- The left grip plate of a country-style pocket knife. It should feel warm and recall natural horn.
- Datum: x to the butt, y to the back, z from the middle plane; the front joint crosses y = 0 at x = 27.5.
- Lies on a steel liner at z = 3 and flush with its edge. The back peaks near (63, 11), drops to a cutaway floor from (71.5, 3.4) to (99.5, −1.3), and rises to a butt that ends at x = 115.
- In front it meets a bolster on a plane leaning 13° forward toward the back. The bolster's crown is an oval of 13.5 mm half width.
- Soft 2.6 mm pins are peened on its face at (60.4, 7.9), (107.8, −6.9), (39.5, 0) and (91.5, −4.7).
- Dowels of 2.5 mm at (53.5, 6.9) and (43, 2.9) may stand 0.49 mm out of the liner and must not touch.
- Room: z up to 8. Wine, sweat and damp pockets.
- Yearly need: 2,000.

Acetate gives a warm, horn-like grip without horn's uneven blanks or its movement in damp. The scale is milled from a slab with a flat glue face.

Its ridge is up to 4 mm thick, and the crown continues the bolster's oval with the edges rounded to 1.8 mm. Ten furrows of 5 mm radius, slanted by 12° and only 0.35 mm deep, suggest a crust. Because the crown falls away to each side, they fade out toward the edges, at the latest in the rounding.

Peening could split the plate, above all at (60.4, 7.9), where only 1.8 mm is left to the back. The countersinks are therefore small and steep: 3.3 mm across at 60°, about 0.6 mm deep.

Two 3 mm reliefs are drilled in the glue face over the dowels. They are 0.6 mm deep at full width, which clears the longest dowel by 0.11 mm. The drill's point goes 0.9 mm further and still leaves about 2 mm of acetate.

The part in FreeCAD (millimetres):

```python
"""Left scale."""

import FreeCAD as App
import Part
from FreeCAD import Vector
from math import cos, radians, sin, tan

SPRING_T, LINER_T, SCALE_T = 3, 1.5, 4
CORE = SPRING_T / 2 + LINER_T
HALF = CORE + SCALE_T
BACK = [(-8, 9.8, 0), (37, 8.9, 200), (63, 11.3, 18), (69, 9, 3), (71.5, 3.4, 2.5)]
BUTT = [(99.5, -1.3, 2.5), (103, 3.6, 2), (110, -1.4, 20), (116.2, -10.3, 5), (112.4, -16.1, 7), (106.3, -18.3, 2)]
BELLY = [(97, -10, 25), (73, -7.3, 100), (37, -10.2, 130), (17, -8.9, 130), (-8, -10.8, 0)]
JOINT_X, JOINT_SLANT = 27.5, 13  # where bolster and scale meet
CROWN_W, EDGE_R = 13.5, 1.8  # half width of the oval that the sides are shaped to, and their rounded edge
FURROWS = [(46, 0.5), (51, 1), (56, 1.5), (67, 2), (75, -1), (80, -2), (86, -3.5), (96, -5.5), (102.5, -7), (112, -9)]
FURROW_R, FURROW_DEPTH, FURROW_SLANT = 5, 0.35, 12  # the ripples of the horn's crust, cut as even furrows
SCREW_PIVOT, TAIL_PIN, PIN_D, PIN_HEAD = (60.4, 7.9), (107.8, -6.9), 2.6, 3.3  # soft, and barely spread, to spare the scales
SCALE_PINS = [(39.5, 0), (91.5, -4.7)]  # they end flush inside the liner, since the shut blade lies behind them
SINK_ANGLE = 60
FOOT_ANGLE = 90
BACK_REST = (53.5, 6.9)
SCREW_REST = (43, 2.9)
END_ROOM = 0.6
RELIEF_D = 3
DRILL_POINT = 0.3 * RELIEF_D
RIDGE = [(-9, 0, 3.2), (15, 0, 3.8), (*SCALE_PINS[0], SCALE_T), (60, 1.5, SCALE_T), (*SCALE_PINS[1], SCALE_T), (105, -7.5, 3.9), (118, -11, 3.2)]


def rounded(points):
    """Lines through the points, with each corner's radius."""
    first = last = Vector(*points[0][:2], CORE)
    edges = []
    for before, (x, y, r), after in zip(points, points[1:], points[2:]):
        corner = Vector(x, y, CORE)
        u = (Vector(*before[:2], CORE) - corner).normalize()
        v = (Vector(*after[:2], CORE) - corner).normalize()
        half_angle = u.getAngle(v) / 2
        start = corner + u * (r / tan(half_angle))
        middle = corner + (u + v).normalize() * (r / sin(half_angle) - r)
        end = corner + v * (r / tan(half_angle))
        edges += [Part.makeLine(last, start), Part.Arc(start, middle, end).toShape()]
        last = end
    corner = Vector(*points[-1][:2], CORE)
    edges += [Part.makeLine(last, corner), Part.makeLine(corner, first)]
    return Part.Face(Part.Wire(edges))


def grip():
    """The left bolster and scale as they are shaped together: an oval crown with rounded edges."""
    ovals = []
    for x, y, height in RIDGE:
        oval = Part.Ellipse(Vector(x, y + CROWN_W, CORE), Vector(x, y, CORE + height), Vector(x, y, CORE))
        ovals.append(Part.Wire([oval.toShape()]))
    crown = Part.makeLoft(ovals, True, False, False, 8)
    body = crown.common(rounded(BACK + BUTT + BELLY).extrude(Vector(0, 0, HALF)))
    top = max(body.Faces, key=lambda face: face.CenterOfMass.z)
    edges = sorted(top.Edges, key=lambda edge: edge.CenterOfMass.x)
    return body.makeFillet(EDGE_R, edges[1:])  # all but the front end


GRIP = grip()


def face_height(at):
    line = Part.makeLine(Vector(*at, 0), Vector(*at, 2 * HALF))
    return max(v.Z for v in line.common(GRIP).Vertexes)


def turned(profile):
    """The solid of a closed (radius, height) profile, turned about the Z axis."""
    points = [Vector(r, 0, z) for r, z in profile]
    face = Part.Face(Part.makePolygon(points + points[:1]))
    return face.revolve(Vector(0, 0, 0), Vector(0, 0, 1), 360)


def rivet(d, head, top, bottom, foot_angle=SINK_ANGLE):
    """A pin with a countersunk head at each end, running on past both faces; it cuts its own seats."""
    lip, flare, foot_flare = (head - d) / 2, tan(radians(SINK_ANGLE / 2)), tan(radians(foot_angle / 2))
    return turned([
        (0, bottom - 1), (head / 2 + foot_flare, bottom - 1), (d / 2, bottom + lip / foot_flare),
        (d / 2, top - lip / flare), (head / 2 + flare, top + 1), (0, top + 1),
    ])


def through_pin(at, d, head):
    return rivet(d, head, face_height(at), -face_height(at)).translated(Vector(*at, 0))


def scale_pin():
    return rivet(PIN_D, PIN_HEAD, HALF, SPRING_T / 2, FOOT_ANGLE)


def furrow(at):
    """The cylinder that cuts a furrow, lying across the scale."""
    slant = radians(FURROW_SLANT)
    axis = Vector(sin(slant), cos(slant), 0)
    centre = Vector(*at, face_height(at) - FURROW_DEPTH + FURROW_R)
    return Part.makeCylinder(FURROW_R, 2 * CROWN_W, centre - axis * CROWN_W, axis)


def plain_scale():
    bolster = Part.makeBox(2 * JOINT_X, 4 * CROWN_W, 4 * CROWN_W, Vector(-2 * JOINT_X, -2 * CROWN_W, -2 * CROWN_W))
    bolster.Placement = App.Placement(Vector(JOINT_X, 0, 0), App.Rotation(Vector(0, 0, 1), JOINT_SLANT)) * bolster.Placement
    part = GRIP.cut(bolster)
    for at in FURROWS:
        part = part.cut(furrow(at))
    for at in (SCREW_PIVOT, TAIL_PIN):
        part = part.cut(through_pin(at, PIN_D, PIN_HEAD))
    for at in SCALE_PINS:
        part = part.cut(scale_pin().translated(Vector(*at, 0)))
    return part


relief = turned([(0, 0), (RELIEF_D / 2, 0), (RELIEF_D / 2, END_ROOM), (0, END_ROOM + DRILL_POINT)])

result = plain_scale()
for rest in (BACK_REST, SCREW_REST):
    result = result.cut(relief.translated(Vector(*rest, CORE)))

Part.show(result)
```
